Two 22.5 kg batteries stand on the sheet-steel floor of a cabinet that travels on a forklift. This part keeps their feet from sliding; a bar and an M8 tie rod hold them down from above. Taking the rod as datum, the batteries' centres lie 140 mm to its left and right. Each battery measures 260 mm in that direction and 168 mm from front to back. The cabinet's back wall is 94 mm behind the rod, a cable grommet begins 90 mm in front of it, and screw heads begin 281 mm to either side. Sideways shocks reach 3 g, or about 660 N per battery. The batteries are lifted in and out by hand through the door. We build 12 cabinets a year.

Only the feet need locating, so a flat frame does the work of a folded box. It is laser-cut from 3 mm DC01, the same steel as the floor, and welded down. A battery has to be raised only 3 mm to clear it.

Two windows of 261 × 169 mm give each battery 1 mm of play in both directions. The outside is 552 × 178 mm, which leaves rims of 5.5 mm at the ends and 4.5 mm at front and back. These rims are narrow, but the weld to the floor backs them up, and the grommet and the back wall leave little room for more. The weld is a row of short beads along the outer edge, at the ends and the front. None goes inside a window, where a battery has only 0.5 mm on each side, none beside the grommet, which lies 1 mm in front of the frame, and none at the back, where the wall leaves only 5 mm for a torch. The back rim does without: a battery's straight side bears on its two ends, beside the end rim and the web, and even 660 N on two sections of 4.5 × 3 mm is a shear of only 24 MPa.

Between the windows stands a web 19 mm wide. It holds the batteries apart and has the 9 mm hole for the tie rod in its middle.

The model, in CadQuery:

```python
"""Battery tray."""

import cadquery as cq

CLEAR = {3: 3.4, 4: 4.5, 5: 5.5, 6: 6.6, 8: 9, 10: 11, 12: 13.5, 16: 17.5}
BATTERY = (260, 168, 211)
BATTERY_AT = (-96, 140)
BATTERY_TRAY = (178, 552, 3)


def window(x, y, length, width, radius=10):
    return (
        cq.Workplane("XY")
        .center(x, y)
        .box(length, width, 200)
        .edges("|Z")
        .fillet(radius)
    )


def housing(size, radius=4):
    return (
        cq.Workplane("XY")
        .box(*size, centered=(True, True, False))
        .edges("|Z")
        .fillet(radius)
    )


def make_battery_tray():
    tray = housing(BATTERY_TRAY)
    for side in (-1, 1):
        tray = tray.cut(
            window(0, side * BATTERY_AT[1], BATTERY[1] + 1, BATTERY[0] + 1, 1.5)
        )
    hole = cq.Workplane("XY").circle(CLEAR[8] / 2).extrude(BATTERY_TRAY[2])
    return tray.cut(hole)


result = make_battery_tray()
```
